Design the front half of a toy robot's left shoulder. The arm hangs from it, swings with the walk, and slips when a child forces it.

Measured along the shoulder axis from the torso's side, and up from that axis:
- A crank comes through on an 8 mm journal. Its 12 mm face stands at 0.6 mm.
- A 13.4 mm disc, pressed by a 38 N spring, stands at 2.8 mm. What lies between face and disc is the slipping wall: 0.08 N m.
- Beyond the disc, the spring and its 13.2 mm cap reach 15.4 mm out, and the cap's screw 17.3 mm. They turn with the crank and need free room.
- Upper arm: 16.8 mm wide, 16 mm deep, hollow. Its end is centred 13.1 mm out and 7.6 mm down, and it runs down and outward, 18 degrees off square to the axis. It must not turn or pull out.
- The back half meets this one in the upright plane through the axis. It brings 2.3 mm screws at 22 out, 9 up, and at 16.4 out, 11.6 down.
- A cap on top has 3 mm pegs 7 and 14 mm out, in the same plane.
- Indoor use, drops.
- 100,000 a year.

The clutch needs a flat wall 2.2 mm thick, while the rest of the shell is happy with 1.6 mm. So the half ball, 19 mm in radius, is cut flat toward the torso, and a pad thickens it where disc and crank grip. ABS against the clutch's two faces gives the friction.

The arm is held in three ways. Angled ribs, 1.2 mm thick and with 0.1 mm of play, take the corners of its end against turning. A third rib meets its face. The boss for the lower screw starts 9.2 mm behind the seam and so passes right through the 16 mm arm, as a pin against pulling out. Cement fills the play.

The upper screw has a plain boss. Holes for the crank and the cap's pegs lie half in this shell and half in the other, so the injection mould draws them straight forward. A sunk panel, 0.45 mm deep, breaks up the ball. It leaves only 1.15 mm of wall there, which ABS still fills, but drops should be tried on that spot.

CAD program (build123d, mm):

```python
"""Left shoulder front."""

from functools import cache
from math import acos, copysign, cos, radians, sin, tan
from build123d import *

WALL = 1.6
KEY = 0.4  # how far bosses and ribs reach into a wall
PLAY = 0.25
PEG_HOLE = 3.1
PILOT_D = 1.9
CLEAR_D = 2.6
BOSS_D, WELL_D, WELL_BORE, WELL_FLOOR, SPIGOT = 4.8, 7.4, 5.1, 1.5, 0.8
TAPER, PIN_DEPTH = 0.7, 16  # draft of bosses and their holes, and the deepest screw hole
FAR = 45  # deeper than any half shell
FRONT, SIDE, PLAN = Plane.XZ, Plane.YZ, Plane.XY  # sketch planes: (x, z) with heights toward -y, (y, z) toward +x, (x, y) toward +z


def rect(u0, u1, v0, v1, r=0):
    return [(u0, v0, r), (u1, v0, r), (u1, v1, r), (u0, v1, r)]


def polar(r, angle, about=(0, 0)):
    return about[0] + r * cos(radians(angle)), about[1] + r * sin(radians(angle))


SHOULDER_AT, SHOULDER_RISE = (43.8, 0, 243), 8
ELBOW_AT = (74.3, 0, 204.4)
ARM_SPLAY = 26
CRANK_D = 12
BALL_X = 12.5
BALL_R = 19
BALL_FACE = 0.6
SHOULDER_PANEL = [(2.6, 11), (22.5, 9), (11.4, -6.7), (2.6, -10)]
CAP_PEGS = [(7, 0), (14, 0)]
SHOULDER_SCREW, ARM_PIN = (22, 9), (1.5, 32)  # the second is on the upper arm
CLUTCH_D = 8
CLUTCH_WALL = 2.2
UPPER_ARM = rect(-8, 8, 5, 36.8)
UPPER_ARM_SIDES = {1: 8, -1: -8.8}
ARM_SEAT = 0.1
ARM_RIB = 1.2
SHOULDER = Location(SHOULDER_AT, (0, -SHOULDER_RISE, 0))
ELBOW = Location(ELBOW_AT, (0, -ARM_SPLAY, 0))
ARM_IN_SHOULDER = SHOULDER.inverse() * ELBOW


def contour(on, outline, height, inset=0.0):
    """A closed wire through corners (u, v) or (u, v, radius), drawn inward by inset."""
    points = [Vector(p[0], p[1]) for p in outline]
    hand = copysign(1, sum(a.cross(b).Z for a, b in zip(points, points[1:] + points[:1])))
    lift = lambda p: on.from_local_coords((p.X, p.Y, height))
    corners = []
    for k, p in enumerate(points):
        a, b = (p - points[k - 1]).normalized(), (points[(k + 1) % len(points)] - p).normalized()
        p = p + Vector(-a.Y - b.Y, a.X + b.X) * (hand * inset / (1 + a.dot(b)))
        if len(outline[k]) > 2 and outline[k][2]:
            r, turn = max(outline[k][2] - inset * copysign(1, hand * a.cross(b).Z), 0.2), acos(a.dot(b))
            corners.append([lift(q) for q in (p - a * r * tan(turn / 2), p + (b - a).normalized() * r * (1 / cos(turn / 2) - 1), p + b * r * tan(turn / 2))])
        else:
            corners.append([lift(p)])
    edges = []
    for here, ahead in zip(corners, corners[1:] + corners[:1]):
        edges += [Edge.make_three_point_arc(*here)] if len(here) > 1 else []
        edges.append(Edge.make_line(here[-1], ahead[0]))
    return Wire(edges)


def faceted(rings):
    """A ruled loft through contours whose straight edges are parallel, so that its facets are true planes."""
    faces = [Face(rings[0]), Face(rings[-1])]
    for low, high in zip(rings, rings[1:]):
        for a, b in zip(low.edges(), high.edges()):
            faces.append(Face(Wire.make_polygon([a @ 0, a @ 1, b @ 1, b @ 0])) if a.geom_type == GeomType.LINE else Face.make_surface_from_curves(a, b))
    return Solid(Shell(faces))


def tiers(on, outline, levels, grow=0.0):
    """An outline raised through levels (height, inset): draft, steps and chamfers."""
    return faceted([contour(on, outline, height, inset - grow) for height, inset in levels])


def prism(on, outline, start, end, draft=1.0, grow=0.0):
    """An extrusion that narrows toward its end."""
    if not draft:
        return Solid.extrude(Face(contour(on, outline, start, -grow)), on.z_dir * (end - start))
    return tiers(on, outline, [(start, 0), (end, abs(end - start) * tan(radians(draft)))], grow)


def post(on, at, d, start, end, draft=0.0):
    """A round boss or hole of diameter d at its start; a negative draft widens it."""
    base = Plane(on.from_local_coords((*at, start)), x_dir=on.x_dir + on.y_dir * 0.3, z_dir=on.z_dir * copysign(1, end - start))
    length = abs(end - start)
    return Solid.make_cone(d / 2, d / 2 - length * tan(radians(draft)), length, base) if draft else Solid.make_cylinder(d / 2, length, base)


def turned(on, profile, at=(0, 0)):
    """A revolve of corners (radius, height) about the plane's normal."""
    way = polar(1, 17)
    section = Wire.make_polygon([on.from_local_coords((at[0] + r * way[0], at[1] + r * way[1], h)) for r, h in profile])
    return Solid.revolve(Face(section), 360, Axis(on.from_local_coords((*at, 0)), on.z_dir))


def beyond(on, side, seam=(0, 0), shift=0.0):
    """All that lies on the other half's side of a seam."""
    corners = [(v, seam[0] + seam[1] * v + side * (shift - depth)) for v, depth in ((-400, 0), (400, 0), (400, 200), (-400, 200))]
    return Solid.extrude(Face(Wire.make_polygon([on.from_local_coords((-200, v, h)) for v, h in corners])), on.x_dir * 400)


def one(shapes):
    """The result of a boolean as one shape."""
    return Compound(shapes) if isinstance(shapes, list) else shapes


def within(solid, *limits):
    for limit in limits:
        solid = one(solid.intersect(limit))
    return solid


def recesses(floor, on, side, outlines, start=0.0):
    """Cutters for grooves and sunk panels, down to a shrunk body."""
    return one(Compound([prism(on, outline, start, start + side * FAR, -0.7) for outline in outlines]).cut(floor))


def rooted(features, core, far_side):
    """Bosses and ribs, trimmed where they have entered the wall."""
    room = one(core.fuse(far_side))
    return [within(feature, room) for feature in features]


def boss(on, at, side, face=0.0, d=BOSS_D, hole=PILOT_D, depth=None):
    """A tube from its face out to the wall on that side."""
    return one(post(on, at, d, face, face + side * FAR, -TAPER).cut(post(on, at, hole, face, face + side * (depth or min(PIN_DEPTH * hole / PILOT_D, FAR)), TAPER)))


def well(on, at, side, face=0.0, spigot=SPIGOT):
    """The tube that sinks a screw's head down to the boss of the other half."""
    return post(on, at, WELL_D, face - side * spigot, face + side * FAR, -TAPER)


def well_bore(on, at, side, face=0.0):
    """Its bore: the socket for the boss, the screw's hole and the room for head and driver."""
    bore, floor = WELL_BORE / 2, face + side * WELL_FLOOR
    return turned(on, [(0, face - side), (bore + 0.15, face - side), (bore - 0.05, face), (CLEAR_D / 2, face), (CLEAR_D / 2, floor), (bore, floor),
                       (bore + FAR * tan(radians(TAPER)), floor + side * FAR), (0, floor + side * FAR)], at)


@cache
def shoulder(offset):
    """The shoulder's ball, flat toward the torso."""
    r, spot = BALL_R + offset, lambda x, radius: (x, *polar(radius, 17))
    bend = polar(r, 100, (BALL_X, 0))
    rim = (BALL_FACE + 0.9 - offset, bend[1] - (bend[0] - BALL_FACE - 0.9 + offset) * tan(radians(10)))
    corners = [spot(BALL_X + r, 0), spot(BALL_FACE - offset, 0), spot(*rim), spot(*bend)]
    outline = [*(Edge.make_line(a, b) for a, b in zip(corners, corners[1:])), Edge.make_three_point_arc(corners[3], spot(*polar(r, 50, (BALL_X, 0))), corners[0])]
    return Solid.revolve(Face(Wire(outline)), 360, Axis.X)


def shoulder_notches(side, grow=0.0):
    """Half openings for the crank, the upper arm and the cap's pegs."""
    arm = prism(FRONT, rect(UPPER_ARM_SIDES[-1] - ARM_SEAT - 0.05, UPPER_ARM_SIDES[1] + ARM_SEAT + 0.05, 20, 36.5), -side, side * (8.05 + grow), 0.7, grow)
    return [post(SIDE, (0, 0), CLUTCH_D + PLAY + 2 * grow, -1, 4), ARM_IN_SHOULDER * arm, *(post(PLAN, at, PEG_HOLE + 2 * grow, 14, 21) for at in CAP_PEGS)]


ARM_PIN_AT = tuple((ARM_IN_SHOULDER * Pos(ARM_PIN[0], 0, ARM_PIN[1])).position)[::2]
SHOULDER_WELLS = [(SHOULDER_SCREW, 0), (ARM_PIN_AT, -9.2)]


def arm_socket(side):
    """Two angled ribs take the corners of the upper arm's end, and a third its face."""
    top, ribs = UPPER_ARM[2][1] + ARM_SEAT, []
    for s, end, low in ((-1, -3.5, 22), (1, 4.2, 27)):
        flank = UPPER_ARM_SIDES[s] + s * ARM_SEAT
        ribs.append(prism(FRONT, [(flank, low), (flank, top), (end, top), (end, top + ARM_RIB), (flank + s * ARM_RIB, top + ARM_RIB), (flank + s * ARM_RIB, low)], 0, side * FAR, -0.6))
    ribs.append(prism(FRONT, rect(-5.4, -4.2, 24, top + 0.5), side * UPPER_ARM[2][0], side * FAR, -0.6))
    return [ARM_IN_SHOULDER * rib for rib in ribs]


def shoulder_half(side):
    with BuildPart() as part:
        add(shoulder(0))
        add(recesses(shoulder(-0.45), FRONT, side, [SHOULDER_PANEL], side * 2), mode=Mode.SUBTRACT)
        add(shoulder(-WALL), mode=Mode.SUBTRACT)
        add(post(SIDE, (0, 0), CRANK_D + 0.5, BALL_FACE, BALL_FACE + 1))  # the clutch's two faces
        add(within(prism(FRONT, rect(BALL_FACE + 1.2, BALL_FACE + CLUTCH_WALL - 0.09, -6.4, 6.4), -side, side * 15, -TAPER), shoulder(KEY - WALL)))
        add([beyond(FRONT, side), *shoulder_notches(side)], mode=Mode.SUBTRACT)
        add([within(rib, shoulder(KEY - WALL)) for rib in arm_socket(side)])
        if side > 0:
            add(rooted([boss(FRONT, at, 1, face) for at, face in SHOULDER_WELLS], shoulder(KEY - WALL), beyond(FRONT, 1)))
        else:
            add(rooted([well(FRONT, at, -1, face) for at, face in SHOULDER_WELLS], shoulder(KEY - WALL), beyond(FRONT, -1)))
            add([well_bore(FRONT, at, -1, face) for at, face in SHOULDER_WELLS], mode=Mode.SUBTRACT)
    return part.part


@cache
def make_left_shoulder_front():
    return shoulder_half(1)


result = make_left_shoulder_front()
```
